We need the finger piece for the drive release on a gas cutting carriage. It sits on top of an upright steel rod and turns it half a turn between "drive" and "free", at about 0.1 N m.

Take the rod's shoulder as datum, Z up. Above it the rod has a 4.96 mm spigot, 6.5 mm long, with a 2.03 mm cross hole 3.5 mm up. The rod below is 6.96 mm. In both end positions that hole lies along X.

A fixed casting stands 16 mm from the rod's axis on the −X side. Finger and thumb must get in beside it, in gloves if possible, and the piece must pass it when turned. It has to survive a 100 N sideways push. Expect sparks and grit. 400 a year.

The hand needs a flat to pinch, and its position should show whether the drive is in. I turn the knob from 6061-T6 bar and mill the top to a paddle 20 mm wide and 5 mm thick.

The paddle's broad faces look along X. At both ends of the half turn this leaves 13.5 mm between paddle and casting for a finger. Midway, the paddle's edge still passes with 6 mm to spare.

A plain paddle would not show whether the drive is in: with both faces alike, it would look the same at both ends of the half turn. So one broad face has a mark, a 3 mm hole drilled 1 mm deep, 15 mm above the rod's shoulder. The pin would fit with the knob either way round, so the rod is set to "drive" and the knob pinned with the mark away from the casting. In "free" the mark faces the casting.

The hub is 11 mm across, with a 5 mm reamed bore for the spigot. A 2 mm pin through hub and spigot carries the torque. Its hole is reamed slightly under size in the knob, so the pin is tight there and slides through the rod.

A 100 N push at the top acts 9 mm above the paddle's root. There the section is about 11 by 5 mm, and 900 N mm gives 20 MPa, which is little for this alloy.

CAD program (OpenSCAD, mm):

```openscad
// Lever knob.

$fn = 96;
eps = 0.01;

DRILL_POINT = 0.3;  // height of a 118 degree point, in diameters
REAM = 0.2;         // how much a reamer takes off the diameter

KNOB_PIN_Z = 3.5;
LEVER_PIN_D = 2;
LEVER_HUB_D = 11;
PADDLE_ROOT = 11;
PADDLE_WIDTH = 20;
PADDLE_THICK = 5;
KNOB_HEIGHT = 20;
HUB_CHAMFER = 0.8;
PADDLE_CHAMFER = 2;

// A reamed hole up from z = 0, with a 90 degree countersink.
// Unless it goes through, the drill goes 1 deeper than the reamer.
module reamed(d, depth, through = false) {
    r = d / 2;
    sink = 0.3;
    drill_d = d - REAM;
    floor_z = depth + 1;
    end = through
        ? [[r, depth + eps], [0, depth + eps]]
        : [[r, depth], [drill_d / 2, depth], [drill_d / 2, floor_z],
           [0, floor_z + DRILL_POINT * drill_d]];
    rotate_extrude()
        polygon(concat(
            [[0, -eps], [r + sink, -eps], [r + sink, 0], [r, sink]],
            end
        ));
}

// Reamed 0.02 under, so that an m6 dowel is tight.
module pinned(d, depth, through = false) {
    reamed(d - 0.02, depth, through);
}

// A drilled hole up from z = 0, with its drill point.
module drilled(d, depth) {
    rotate_extrude()
        polygon([
            [0, -eps], [d / 2, -eps], [d / 2, depth],
            [0, depth + DRILL_POINT * d]
        ]);
}

// The turned outline, before the paddle is cut.
module turned_knob() {
    hub_r = LEVER_HUB_D / 2;
    paddle_r = PADDLE_WIDTH / 2;
    rotate_extrude()
        polygon([
            [0, 0],
            [hub_r - HUB_CHAMFER, 0],
            [hub_r, HUB_CHAMFER],
            [hub_r, PADDLE_ROOT + 0.5],
            [paddle_r, 15],
            [paddle_r, KNOB_HEIGHT - PADDLE_CHAMFER],
            [paddle_r - PADDLE_CHAMFER, KNOB_HEIGHT],
            [0, KNOB_HEIGHT]
        ]);
}

difference() {
    turned_knob();

    // flats of the paddle
    for (x = [PADDLE_THICK / 2, -PADDLE_THICK / 2 - PADDLE_WIDTH])
        translate([x, -PADDLE_WIDTH, PADDLE_ROOT])
            cube([PADDLE_WIDTH, 2 * PADDLE_WIDTH, 30 - PADDLE_ROOT]);

    // bore
    reamed(5, 7);

    // pin
    translate([-LEVER_HUB_D / 2, 0, KNOB_PIN_Z])
        rotate([0, 90, 0])
            pinned(LEVER_PIN_D, LEVER_HUB_D, through = true);

    // mark, on the face that looks away from the casting in "drive"
    translate([PADDLE_THICK / 2, 0, 15])
        rotate([0, -90, 0])
            drilled(3, 1);
}
```
